The axle carries one driven wheel of a slow indoor robot, so that the gearmotor bears no side load. Distances run outward from the inner face of the inner bearing.

- Two 6001 bearings (12 x 28 x 8 mm) at 0 to 8 and 20 to 28, with a loose spacer between them.
- An aluminium wheel hub with a 12 bore and a 4 mm keyway runs from 28 to 66. It bears on the outer bearing's inner ring, and is held from the outer end.
- The wheel's middle lies at 53.
- A coupling hub with an 8 bore and an M4 set screw lies at -14 to -5.
- Torque up to 3.5 N m. Radial load up to 200 N, when the robot is pushed over sideways.
- 18 rpm, 12 hours a day, dry. 40 a year.

Bearing seats, a collar and a keyed end on one line call for a turned part. I use C45 steel, blackened, and mill the keyseat and flat afterwards.

The worst bending is at the outer bearing: 200 N x 29 mm = 5.8 N m, or 34 MPa in 12 mm. The 8 mm stub with its flat sees about 50 MPa of shear at full torque. Both are low for this steel.

A collar 16 across and 4 long stops the inner bearing. An M6 screw in the outer end clamps the hub, the bearings' inner rings and the spacer against it. For that the axle ends 0.5 inside the hub's face, so that the screw's washer presses on the hub and not on the axle.

Beyond the bearings the diameter drops to 11.96. The outer bearing slides over this length freely, and the hub goes on by hand. A 4 x 16 keyseat, 2.5 deep, takes the torque.

The model, in build123d:

```python
"""Axle. z runs outward from the robot's middle; the inner face of the inner bearing lies at z = 107."""

from functools import cache
from build123d import *

WHEEL_W = 26
TRACK = 320
AXLE_D = 12
AXLE_COLLAR_D = 16
KEY_SIZE = (16, 4)
KEY_X = 147
KEYSEAT = 2.5
MOTOR_SHAFT = 8
SHAFT_FLAT = 3
COUPLING_X = 74
COUPLING_L = 28
COUPLING_HUB = 9
BEARING_X = 103
BEARING_BLOCK = (32, 52)
SPACER_L = 12
AXLE_BEARING = (12, 28, 8, 17.1)
TAP_RUN = 2  # the tap drill goes so much deeper than the thread
UP = (0, 0, 1)


def facing(origin, way, x_dir=None):
    """A place whose z axis points the given way."""
    return Plane(origin, x_dir or ((1, 0, 0) if abs(Vector(way).normalized().X) < 0.9 else (0, 1, 0)), way).location


def lifted(places, height):
    return [place * Pos(0, 0, height) for place in places]


def peg(places, d, start, end, mode=Mode.ADD):
    """A cylinder along each place's z axis."""
    with Locations(*lifted(places, (start + end) / 2)):
        Cylinder(d / 2, abs(end - start), mode=mode)


def bore(places, d, start, end):
    peg(places, d, start, end, Mode.SUBTRACT)


def block(x, y, z, mode=Mode.ADD):
    """A box between three pairs of limits."""
    with Locations(tuple(sum(pair) / 2 for pair in (x, y, z))):
        Box(*(abs(b - a) for a, b in (x, y, z)), mode=mode)


def tapped(places, d, core, depth):
    """A blind thread with the drilled hole under it."""
    bore(places, d, 0, -depth)
    bore(places, core, 0, -depth - TAP_RUN)


BLOCK_END = BEARING_X + BEARING_BLOCK[0]
BEARING_SEATS = [BLOCK_END - 2 * AXLE_BEARING[2] - SPACER_L, BLOCK_END - AXLE_BEARING[2]]
WHEEL_X = (TRACK - WHEEL_W) / 2
KEY = facing((AXLE_D / 2 - KEYSEAT, 0, KEY_X), (1, 0, 0), UP)
AXLE_SHORT, HUB_END = 0.5, WHEEL_X + WHEEL_W  # the end screw clamps hub, spacer and inner rings against the collar: metal only
AXLE_STEPS = ((MOTOR_SHAFT, COUPLING_X + COUPLING_L - COUPLING_HUB - 1, BEARING_X), (AXLE_COLLAR_D, BEARING_X, BEARING_SEATS[0]),
              (AXLE_D, BEARING_SEATS[0], BLOCK_END), (AXLE_D - 0.04, BLOCK_END, HUB_END - AXLE_SHORT))  # diameter, from, to
AXLE_TAP = 12
FLAT_END = BEARING_X - 2


@cache
def make_axle():
    start, end = AXLE_STEPS[0][1], AXLE_STEPS[-1][2]
    with BuildPart() as axle:
        for step in AXLE_STEPS:
            peg([Pos()], *step)
        chamfer(axle.faces().sort_by(Axis.Z)[0].edges() + axle.faces().sort_by(Axis.Z)[-1].edges(), 0.5)
        block((SHAFT_FLAT, AXLE_D), (-AXLE_D, AXLE_D), (start, FLAT_END), Mode.SUBTRACT)  # for the coupling's set screw
        with BuildSketch(KEY):
            SlotOverall(*KEY_SIZE)
        extrude(amount=AXLE_D / 2, mode=Mode.SUBTRACT)
        tapped([Pos(0, 0, end)], 6, 5, AXLE_TAP)
    return axle.part


result = make_axle()
```
